A stacker shows its status on a touch screen beside the mast. The screen sits in a sheet box that is open on the side away from the screen. The box needs a back there, and a carrier on the mast's outer rail.

- The rail's flat side is the datum. The box starts 4 mm from it and is 172 wide and 244 high, about 3.1 kg with the screen.
- Inside the box are four M5 tabs, at 23 and 157 mm from the rail, and 51 mm above and below the box's middle. Their screws come from the side away from the screen.
- Someone may lean on the box's outer edge with 300 N.
- The rail is S355 and may be welded, but not drilled, because rollers run inside it.
- Quantity: 300 a year.

One flat plate can be both the box's back and its bracket. It is laser-cut S235, 176 x 244 mm: the box's own width plus the 4 mm gap, so its edge meets the rail and is welded there along the full 244 mm. No hole enters the rail.

The thickness follows from the leaning hand. At the outer edge 300 N bends the weld's root with 53 N m. At 4 mm the section modulus is 244 x 4² / 6 = 651 mm³, which gives 81 MPa. At 2 mm it would be four times that, beyond what S235 yields at.

Four 5.5 mm holes meet the tabs. With the screws in from behind, the box comes off toward the user with its screen, and the plate stays on the mast. Tumbling breaks the edges before paint.

CAD program (build123d, mm):

```python
"""Display plate.

x is measured from the truck's middle and z from the floor: the rail's flat side lies on x = -298, and the plate runs from it toward -x.
The box lies against the face on y = 0.
"""

from build123d import *

SHEET_T = 2
OUTER_X = 298
TAB_HOLE = 17
DISPLAY_X = (-474, -302)
DISPLAY_Z = (1368, 1612)
DISPLAY_SCREW_Z = 51
CLEAR = {3: 3.4, 4: 4.5, 5: 5.5, 6: 6.6, 8: 9, 10: 11, 12: 13.5, 16: 18}
CUT = Mode.SUBTRACT
SIDES = (1, -1)


def grid_of(pitch, about=(0, 0)):
    return [(about[0] + u * pitch[0] / 2, about[1] + v * pitch[1] / 2) for u in SIDES[:1 + bool(pitch[0])] for v in SIDES[:1 + bool(pitch[1])]]


def outline(*corners):
    """A face through corners (u, v), or (u, v, radius) where one is rounded."""
    with BuildSketch() as sketch:
        with BuildLine():
            Polyline(*[c[:2] for c in corners], close=True)
        make_face()
        for u, v, radius in (c for c in corners if len(c) > 2 and c[2]):
            fillet(sketch.vertices().sort_by_distance((u, v, 0))[0], radius)
    face = sketch.face()
    return face if face.normal_at().Z > 0 else -face


def holes(d, places):
    with Locations(*places):
        Circle(d / 2, mode=CUT)


def plate(thickness, corners, *hole_sets, plane=Plane.XY):
    """A flat piece from its outline and its sets of holes, each (diameter, places)."""
    with BuildPart() as piece:
        with BuildSketch(plane):
            add(outline(*corners))
            for d, places in hole_sets:
                holes(d, places)
        extrude(amount=thickness)
    return piece.part


def oblong(u, v, radius=0):
    u, v = (s if isinstance(s, tuple) else (-s / 2, s / 2) for s in (u, v))
    return [(u[0], v[0], radius), (u[1], v[0], radius), (u[1], v[1], radius), (u[0], v[1], radius)]


DISPLAY_AT, DISPLAY_SIZE = (sum(DISPLAY_X) / 2, sum(DISPLAY_Z) / 2), (DISPLAY_X[1] - DISPLAY_X[0], DISPLAY_Z[1] - DISPLAY_Z[0])
DISPLAY_SCREWS = grid_of((DISPLAY_SIZE[0] - 2 * (SHEET_T + TAB_HOLE), 2 * DISPLAY_SCREW_Z), DISPLAY_AT)

result = plate(4, oblong((DISPLAY_X[0], -OUTER_X), DISPLAY_Z), (CLEAR[5], DISPLAY_SCREWS), plane=Plane.XZ)
```
